Two tapered roller bearings, 32012X, carry each end of a robot's forearm on a steel axle. Their inner rings need a fixed distance between them, because that distance sets the preload.

- The axle is 59.98 mm in diameter where the rings sit.
- The rings' facing sides stand 48 mm apart, but castings and bearings vary by some hundredths.
- The bearings' cages allow an abutment of at most 67 mm diameter.
- A screw at the axle's end clamps the rings and what lies between them with about 50 kN.
- It runs in grease, and doesn't turn on the axle.
- Two to a robot, so 600 a year.

The spacer is a plain sleeve: bore 60 mm, so that it slides onto the axle by hand, and 67 mm outside, the most that the cages allow. The full diameter matters, because the wall is only 3.5 mm.

After a 0.5 mm chamfer on the outer edges, each end face has π/4 × (66² − 60²) = 594 mm², and grinding only widens it. The clamp force presses it with 84 MPa at most, which turned C45 bears without hardening. Over its length the sleeve shortens by about 0.016 mm. That is of the order of the preload setting, so it has to be allowed for.

The nominal length is 48 mm. The ends are ground to suit each pair of bearings, which takes up the scatter of the castings; a fixed length would leave one joint loose and another tight. That takes stock: a sleeve turned to 48 mm would already be too short for a joint that needs 48.05 mm. So this one is turned to 48.3 mm, and ground down from there.

CAD program (CadQuery, mm):

```python
"""Forearm spacer."""

import cadquery as cq

LEAD = 1  # the robot's usual chamfer; the sleeve's outer edges have half of it

AXLE_SPACER = 67
FOREARM_FACE = 60
AXLE_SEAT = 60
BIG_BEARING_W = 23
BIG_SUNK = 13
FOREARM_RIB = FOREARM_FACE - BIG_SUNK - BIG_BEARING_W
FOREARM_SPACER_L = 2 * FOREARM_RIB
GRINDING = 0.3  # stock on the length, ground down to suit each pair of bearings
bore = AXLE_SEAT
d = AXLE_SPACER
length = FOREARM_SPACER_L + GRINDING
lead = LEAD / 2

bush = (
    cq.Workplane("XY")
    .circle(d / 2)
    .extrude(length)
    .faces("<Z or >Z")
    .edges()
    .chamfer(lead)
    .cut(cq.Workplane("XY").circle(bore / 2).extrude(length))
)

result = bush
```
